Under each motor of a crop-spraying quadcopter is a round housing, open below. Its cover has three jobs: carry and cool the speed controller, let in the air that the motor's fan draws upward, and hold the spray nozzle's stem.

Datum: the rotor's axis. The housing is 86 mm outside, with an 82.4 mm register 1 mm deep, and its four M3 screws pass up through the cover at radius 35 on the diagonals. The controller measures 44 x 40 x 13 mm, is bonded in place on the axis and gives off its heat through its base. The stem is a tube of 18 mm outside and 16 mm bore, hanging on the axis. It has a 3.2 mm hole for an M3 screw, 6 mm from its top end, which must face inboard so that the nozzle points the right way.

Rinsing water and spray will get in and must run out again. 1,200 a year.

Almost everything here is round about one axis, so I turn it from a sawn 6061-T6 blank and drill the holes in a jig. Aluminium spreads the controller's heat into the air stream.

The plate is 2 mm thick with a 1 mm spigot that centres it in the housing. A well, 64 mm across, takes the controller, whose diagonal is 59.5 mm. It leaves a 1.5 mm floor, a short way for the heat.

Twelve 8 mm holes at radius 34.5 give 600 mm² for the air. They lie in four groups of three between the screws and outside the controller, so the air passes along its sides. Being in the lowest face, the same holes drain the housing.

Below, a boss of 15.8 mm fits the stem's bore over 12 mm. An M3 thread halfway down its inboard side takes the cross screw, which holds the stem and sets its direction together. The boss has a 4.5 mm wall there, enough for nine turns of thread.

The model, in CadQuery:

```python
"""Pod cover. Carries and cools the speed controller; its holes let air in and water out, and its boss clocks the nozzle stem."""

import math
import cadquery as cq

POD_D = 86
POD_BORE = 82.4
POD_H = 26
POD_BOLT_R = 35
COVER_T, COVER_SPIGOT, COVER_WELL, COVER_BOSS, COVER_CORE = 2, 1, (64, 1.5), 12, 6.8
AIR_R = 34.5
AIR_STEP = 20
COVER_AIR = 8
STEM_SPIGOT = 15.8
STEM_SCREW = 3
CLEAR = {3: 3.4, 4: 4.5, 5: 5.5}


def sin(a):
    return math.sin(math.radians(a))


def cos(a):
    return math.cos(math.radians(a))


def polar(r, a):
    return r * cos(a), r * sin(a)


def turned(*points):
    """Revolves an outline of (diameter, z) about Z."""
    outline = cq.Workplane("XZ").polyline([(d / 2, z) for d, z in points]).close()
    return outline.revolve(360, (0, 0, 0), (0, 1, 0))


POD_BOLTS = [polar(POD_BOLT_R, a) for a in (45, 135, 225, 315)]
AIR_HOLES = [polar(AIR_R, a + k * AIR_STEP) for a in range(0, 360, 90) for k in (-1, 0, 1)]
POD_TOP = POD_H / 2
COVER_Z = -POD_TOP - COVER_T
ESC_Z = COVER_SPIGOT - POD_TOP - COVER_WELL[1]
STEM_SCREW_Z = COVER_Z - COVER_BOSS / 2

spigot, top, boss = POD_BORE - 0.15, COVER_SPIGOT - POD_TOP, COVER_Z - COVER_BOSS
cover = turned(
    (COVER_CORE, boss), (STEM_SPIGOT - 1, boss), (STEM_SPIGOT, boss + 0.5), (STEM_SPIGOT, COVER_Z),
    (POD_D - 3, COVER_Z), (POD_D, COVER_Z + 1.5), (POD_D, -POD_TOP),
    (spigot, -POD_TOP), (spigot, top - 0.3), (spigot - 0.6, top),
    (COVER_WELL[0], top), (COVER_WELL[0], ESC_Z), (COVER_CORE, ESC_Z),
)

for d, places in ((CLEAR[3], POD_BOLTS), (COVER_AIR, AIR_HOLES)):
    holes = (
        cq.Workplane("XY", origin=(0, 0, COVER_Z))
        .pushPoints(places)
        .circle(d / 2)
        .extrude(COVER_T + COVER_SPIGOT)
    )
    cover = cover.cut(holes)

stem_screw = (
    cq.Workplane("YZ", origin=(-STEM_SPIGOT / 2, 0, STEM_SCREW_Z))
    .circle(STEM_SCREW / 2)
    .extrude((STEM_SPIGOT - COVER_CORE) / 2 + 0.4)
)
cover = cover.cut(stem_screw)

result = cover
```
